Design the main shell of the upper base block in a stacking robot for small children; a flat cover, 1.5 mm thick, closes one of its broad sides. Measured from the table at the block's middle, it is lowered over a crossing block 20 mm thick whose resting face is 18 mm up and whose own slot is 23 mm wide, and it carries a waist with a flat foot about 31 mm across at 36 mm. It holds two 8 × 4 mm disc magnets with upright axes, about 2 mm behind the top face and the resting face, passes up to 110 N to the table, and must keep the magnets in and water out after an 850 mm drop or 1 kg falling 100 mm; the figure should not tip on a 5 degree slope, and output is 100,000 a year.

Standing and interlocking set the outline: 70 mm long and 36 mm high with fully rounded ends, which leaves a flat reaching 17 mm each way on the table and a 34 mm flat on top for the waist's foot. The slot from below is 23 mm wide, 1.5 mm clear a side of the crossing block, and 18 mm high. Its mouth is rounded by 2.4 mm, which helps a child find the other block but leaves feet only about 3 mm long.

I mould it in ABS, with a 2 mm floor. The bridge over the slot holds both discs, one against its top wall and one against its lower wall, in pockets 4.6 mm deep that stop an 8 mm disc from flipping. Pocket walls and two hollow posts rise to the level of the cover's ledge, so one ultrasonic weld shuts the edge, closes each pocket and props the cover in the two round ends, where it spans furthest.

The part in FreeCAD (millimetres):

```python
"""Wheel block tray: the main shell of the upper base block, built lying on its open side.

The cover's side is on z = 0; x runs along the block from its middle and y up from the table.
"""

import math
import FreeCAD as App
import Part
from FreeCAD import Vector

WALL = 1.5  # thickness of the cover
THICK_WALL = 2.0  # the tray's floor, which carries deep ribs
DRAFT = 0.5  # degrees, on ribs and posts and on the block's outside
CORE_DRAFT = 1  # on the inside of the tray's walls
RIB = 0.95
FIN = 1.1
INNER_R, ROOT_R = 0.6, 0.4  # corners of pockets and covers, and the roots of ribs and posts
PLAY = 0.15  # a side, between the lip and the cover
BEAD_H, BEAD_TIP, BEAD_FLANK = 0.3, 0.15, 30  # energy director of 60 degrees
TRAY_LIP = 1.2  # rim round an inset cover
TRAY_WALL = 1.9  # lip and the ledge for the bead, unbroken all round
LIP_DRAFT = 2  # leads the cover in
RIM_R, BACK_R = 0.6, 0.8  # edges of a tray
CORNER_R = 2.4  # corners of a tray's outline
GATE_ROOM, GATE_ROOM_W = 0.4, 3.2  # the lip clears the stump of the cover's gate
POST_D = 4.6  # hollow posts in the trays, to which the covers are welded too
DISC_POCKET = (9, 4.6)
BASE_H, BASE_T = 36, 20
WHEEL_L = 70
SLOT_W, SLOT_R = 23, 2
WHEEL_POSTS = [(x, 20) for x in (-21, 21)]  # they prop the cover where it spans furthest
BASE_GATE_X = 15.5  # the cover is gated on the underside, away from the magnets
SLOPE = math.tan(math.radians(DRAFT))
BEAD_ROOT = BEAD_TIP + 2 * BEAD_H * math.tan(math.radians(BEAD_FLANK))
LEDGE = WALL + BEAD_H
COVER_EDGE = TRAY_LIP + PLAY
BEAD_LINE = COVER_EDGE + BEAD_ROOT / 2  # the bead's outer flank leads the cover in
WHEEL_POCKETS = [((0, BASE_H - TRAY_WALL), -90), ((0, BASE_H / 2 + TRAY_WALL), 90)]
BASE_COVER_GATE = ((BASE_GATE_X, COVER_EDGE), -90)


def wheel_outline(by=0, least_r=0):
    """The outline drawn inward, with no corner tighter than least_r.

    A plan lists its corners as arcs (x, y, radius, start, end), joined by lines; hollow corners run clockwise.
    """
    r = max(CORNER_R - by, least_r)
    end_r = BASE_H / 2
    end_x = WHEEL_L / 2 - end_r
    foot_x = SLOT_W / 2 + by + r
    slot_x, slot_y = SLOT_W / 2 - SLOT_R, BASE_H / 2 - SLOT_R
    return [
        (end_x, end_r, end_r - by, -90, 90),
        (-end_x, end_r, end_r - by, 90, 270),
        (-foot_x, by + r, r, -90, 0),
        (-slot_x, slot_y, SLOT_R + by, 180, 90),
        (slot_x, slot_y, SLOT_R + by, 90, 0),
        (foot_x, by + r, r, 180, 270),
    ]


def rounded_rectangle(length, width, r):
    x, y = length / 2 - r, width / 2 - r
    return [(x, -y, r, -90, 0), (x, y, r, 0, 90), (-x, y, r, 90, 180), (-x, -y, r, 180, 270)]


def corner_points(plan, by, z):
    """The start, middle and end of each corner of the plan, drawn inward at the height z."""
    corners = []
    for x, y, r, start, end in plan:
        r = r - by if end > start else r + by
        angles = [math.radians(a) for a in (start, (start + end) / 2, end)]
        corners.append([Vector(x + r * math.cos(a), y + r * math.sin(a), z) for a in angles])
    return corners


def flat_face(corners):
    edges = []
    for corner, following in zip(corners, corners[1:] + corners[:1]):
        edges.append(Part.Arc(*corner).toShape())
        edges.append(Part.makeLine(corner[2], following[0]))
    return Part.Face(Part.Wire(edges))


def tapered(plan, start, end, angle=DRAFT):
    """The plan drawn from the height start to the height end, narrowing on its way."""
    by = abs(end - start) * math.tan(math.radians(angle))
    first = corner_points(plan, 0, start)
    last = corner_points(plan, by, end)
    faces = [flat_face(first), flat_face(last)]
    for i, (x, y, r, a0, a1) in enumerate(plan):
        corner_side = Part.makeLine(first[i][0], last[i][0])
        faces.append(corner_side.revolve(Vector(x, y, 0), Vector(0, 0, a1 - a0), abs(a1 - a0)))
        flat_side = Part.makeLine(first[i][2], last[i][2])
        faces.append(flat_side.extrude(first[(i + 1) % len(plan)][0] - first[i][2]))
    shell = Part.Shell(faces)
    shell.sewShape()
    # the faces must look outward by themselves, or cuts take the solid for a hollow
    if shell.Volume < 0:
        shell.reverse()
    return Part.makeSolid(Part.Shell(shell.Faces))


def tapered_strip(x0, x1, width, start, end, angle=DRAFT):
    """A strip along x, drawn from the height start to the height end, narrowing on its way."""
    by = abs(end - start) * math.tan(math.radians(angle))
    (low, low_by), (high, high_by) = sorted([(start, 0), (end, by)])
    y = width / 2
    wedge = Part.makeWedge(
        x0 + low_by, low, low_by - y, high_by - y, x0 + high_by,
        x1 - low_by, high, y - low_by, y - high_by, x1 - high_by,
    )
    return wedge.rotated(Vector(0, 0, 0), Vector(1, 0, 0), 90)


def placed(shape, spot, angle=0):
    """The shape turned about z and moved to the spot."""
    placement = App.Placement(Vector(spot[0], spot[1], 0), App.Rotation(Vector(0, 0, 1), angle))
    return shape.transformed(placement.toMatrix())


def edges_at(shape, z):
    return [e for e in shape.Edges if abs(e.CenterOfMass.z - z) < 1e-4]


def rib(x0, x1, root, edge, thickness=RIB):
    """A drafted rib along x, from its root to its free edge."""
    return tapered_strip(x0, x1, thickness + 2 * SLOPE * abs(root - edge), root, edge)


def bead(line, root, tip):
    """A ridge that follows the outline, line inside it."""
    ridge = tapered(wheel_outline(line - BEAD_ROOT / 2, INNER_R), root, tip, BEAD_FLANK)
    return ridge.cut(tapered(wheel_outline(line + BEAD_TIP / 2, BEAD_TIP + BEAD_ROOT / 2), tip, root, BEAD_FLANK))


def pocket(size, root, edge, middle):
    """Three walls round a magnet, open toward -x where the block's wall shuts them, and a fin that keeps it at middle."""
    width, depth = size
    grow = SLOPE * (root - edge)
    outside = rounded_rectangle(2 * (depth + RIB + grow), width + 2 * (RIB + grow), INNER_R + RIB)
    inside = rounded_rectangle(2 * (depth - grow), width - 2 * grow, INNER_R)
    walls = tapered(outside, root, edge).cut(tapered(inside, root, edge, -DRAFT))
    walls = walls.cut(Part.makeBox(2 * depth, 2 * width, root + 1, Vector(-2 * depth - RIB / 2, -width, 0)))
    fin = rib(-RIB / 2, depth + RIB / 2, root, middle + width / 2, FIN)
    return walls.fuse(fin).removeSplitter()


def post(root, top):
    """A post, cored down to its root."""
    height = root - top
    base = Vector(0, 0, top)
    core_r = POST_D / 2 - RIB
    tube = Part.makeCone(POST_D / 2, POST_D / 2 + SLOPE * height, height, base)
    return tube.cut(Part.makeCone(core_r, core_r - SLOPE * height, height, base))


def tray_room(thickness, pockets, posts):
    """The inside of a tray, round its pockets and posts."""
    floor = thickness - THICK_WALL
    room = tapered(wheel_outline(TRAY_WALL, 2 * ROOT_R), 0, floor, CORE_DRAFT)
    for spot, angle in pockets:
        room = room.cut(placed(pocket(DISC_POCKET, floor, LEDGE, thickness / 2), spot, angle))
    for spot in posts:
        room = room.cut(placed(post(floor, LEDGE), spot))
    room = room.removeSplitter()
    return room.makeFillet(ROOT_R, edges_at(room, floor))


def tray(thickness, room, cover_gate):
    """A drafted tray with a ledge for its cover. A fine groove on its back matches the cover's seam."""
    shell = tapered(wheel_outline(), 0, thickness)
    shell = shell.makeFillet(BACK_R, edges_at(shell, thickness))
    shell = shell.makeFillet(RIM_R, edges_at(shell, 0))
    shell = shell.cut(room)
    shell = shell.cut(tapered(wheel_outline(TRAY_LIP), LEDGE, 0, -LIP_DRAFT))
    shell = shell.cut(bead(BEAD_LINE, thickness, thickness - BEAD_H))
    gate = tapered_strip(-GATE_ROOM, GATE_ROOM, GATE_ROOM_W, WALL, 0, -LIP_DRAFT)
    return shell.cut(placed(gate, *cover_gate)).removeSplitter()


room = tray_room(BASE_T, WHEEL_POCKETS, WHEEL_POSTS)

result = tray(BASE_T, room, BASE_COVER_GATE)
Part.show(result)
```
